Please design the beam that guides the carriage of a small linear stage and ties its two end pieces together. Heights are from its underside, widths from its middle. Clamps grip a foot 35.4 mm wide with 45 degree shoulders starting 1.6 up. PTFE strips run on two outward 90 degree vees with apexes at ±18, height 17, and need 2.2 mm of each flank. The carriage's keel hangs to 15.7, 9.2 either side; its lips reach in to ±16.5 at 13.9. The carriage is 50.8 long and travels 152.4; allow 4.2 at each end for stop and switch. Each end takes two #10-32 screws at ±11.9, height 9.4, up to 11.4 deep, and two 3.175 dowels at ±5, height 10.1, pressed 6.5 deep. A 3.3 cable runs underneath. Loads: 624 N down, 535 N along. Indoors, 400 a year, at most 230 long.

Everything but the ends is one constant section, so I extrude it in 6061-T6 with stock on feet and ways, then mill those true. Hard anodising gives the PTFE a hard face to run on.

The length needed is 152.4 + 50.8 + 8.4 = 211.6 mm; I make it 215.9. The top is at 18.9, which leaves 2.26 mm of upper flank once 0.3 is taken off the vee's edge. A trough with its floor at 13.2 clears the keel by 2.5. A channel 7 deep underneath takes the cable. The web between them is 6.2 thick and leaves 1.5 mm above and below each dowel.

The neck is 15 from the middle, which would leave only 0.7 mm beside the screw threads. A rib out to 16.9 at that height makes it 2.6. Both ends of each way taper by 15 degrees over 2 mm, to lead the strips on.

CAD program (CadQuery, mm):

```python
"""Base."""

import math
import cadquery as cq

NO_10_D, NO_10_DRILL = 4.826, 4.0  # #10-32 UNF
DRILL_POINT = 0.3  # height of a 118 degree point, in diameters
TAP_RUNOUT = 2  # drilled beyond a blind thread
LEAD_IN = 0.3  # chamfer at the mouth of each dowel hole
BASE_L, BASE_H = 215.9, 18.9
WAY_X, WAY_Z = 18, 17  # where the two 45 degree flanks of a way meet
WAY_LAND = 0.3  # taken off that edge
WAY_LEAD_L, WAY_LEAD_ANGLE = 2, 15  # both ends of each way taper, to lead the pads on
NECK_X, RIB_X, RIB_LOW_Z, RIB_TOP_Z = 15, 16.9, 6.6, 11.7  # the side below each way
FOOT_LAND_Z = 1.6  # the cleats' 45 degree shoulder starts here
TROUGH_X, TROUGH_FLOOR_X, TROUGH_Z = 13, 9.5, 13.2
CHANNEL_FLOOR_X, CHANNEL_Z = 8.5, 7  # cable channel in the underside
PORT_X, PORT_Z = 11.9, 9.4  # two tapped holes in each end
PORT_DEEP = 13.5
DOWEL_D = 3.175
DOWEL_FIT = 0.02
DOWEL_DRILL = 3
WEB_DOWELS = (-5, 10.1), (5, 10.1)  # in each end of the base: they set the end pieces to the ways
WEB_DOWEL_DEEP = 6.5


def mirrored(corners):
    return [(-x, *rest) for x, *rest in reversed(corners)]


def blind_hole(d, deep, drill, drilled, lead_in=0.0):
    """A tapped or reamed hole along +y from y = 0, and the drilled hole beyond it."""
    mouth = [(d / 2 + lead_in, 0), (d / 2, lead_in)] if lead_in else [(d / 2, 0)]
    profile = [(0, 0), *mouth, (d / 2, deep), (drill / 2, deep), (drill / 2, drilled), (0, drilled + DRILL_POINT * drill)]
    return cq.Workplane("XY").polyline(profile).close().revolve(360, (0, 0), (0, 1))


def base_section():
    """The I-beam, as (x, z) or (x, z, radius) corners."""
    land_x = WAY_X - WAY_LAND
    half = [(CHANNEL_FLOOR_X, CHANNEL_Z, 1.5), (TROUGH_X, 0), (land_x, 0), (land_x, FOOT_LAND_Z),
            (NECK_X, FOOT_LAND_Z + land_x - NECK_X, 0.5), (NECK_X, RIB_LOW_Z - 1, 0.5), (RIB_X, RIB_LOW_Z, 0.4), (RIB_X, RIB_TOP_Z, 0.4),
            (NECK_X, RIB_TOP_Z, 0.5), (NECK_X, WAY_Z - (WAY_X - NECK_X)), (land_x, WAY_Z - WAY_LAND), (land_x, WAY_Z + WAY_LAND),
            (WAY_X - (BASE_H - WAY_Z), BASE_H), (TROUGH_X, BASE_H, 0.4), (TROUGH_FLOOR_X, TROUGH_Z, 1)]
    return half + mirrored(half)


section = base_section()
base = cq.Workplane("XZ").polyline([c[:2] for c in section]).close().extrude(-BASE_L)
for radius in (0.4, 0.5, 1, 1.5):
    corners = [c[:2] for c in section if c[2:] == (radius,)]
    base = (
        base.edges("|Y")
        .filter(lambda e: any(math.hypot(e.Center().x - x, e.Center().z - z) < 0.01 for x, z in corners))
        .fillet(radius)
    )

flank, sin, cos = WAY_X - NECK_X, math.sin(math.radians(WAY_LEAD_ANGLE)), math.cos(math.radians(WAY_LEAD_ANGLE))
for end, way in ((0, -1), (BASE_L, 1)):
    for hand in (-1, 1):
        plane = cq.Plane(
            origin=(hand * WAY_X, end - way * WAY_LEAD_L, WAY_Z),
            xDir=(hand * cos, way * sin, 0),
            normal=(-hand * sin, way * cos, 0),
        )
        taper = (
            cq.Workplane(plane)
            .polyline([(0, 0), (-flank, -flank), (1, -flank), (1, flank), (-flank, flank)])
            .close()
            .extrude(2 * WAY_LEAD_L)
        )
        base = base.cut(taper)

port = blind_hole(NO_10_D, PORT_DEEP, NO_10_DRILL, PORT_DEEP + TAP_RUNOUT)
press_hole = blind_hole(DOWEL_D - DOWEL_FIT, WEB_DOWEL_DEEP, DOWEL_DRILL, WEB_DOWEL_DEEP + 0.5, LEAD_IN)
for hole, spots in ((port, ((-PORT_X, PORT_Z), (PORT_X, PORT_Z))), (press_hole, WEB_DOWELS)):
    for x, z in spots:
        front = hole.translate((x, 0, z))
        rear = front.mirror("XZ", (0, BASE_L / 2, 0))
        base = base.cut(front).cut(rear)

result = base
```
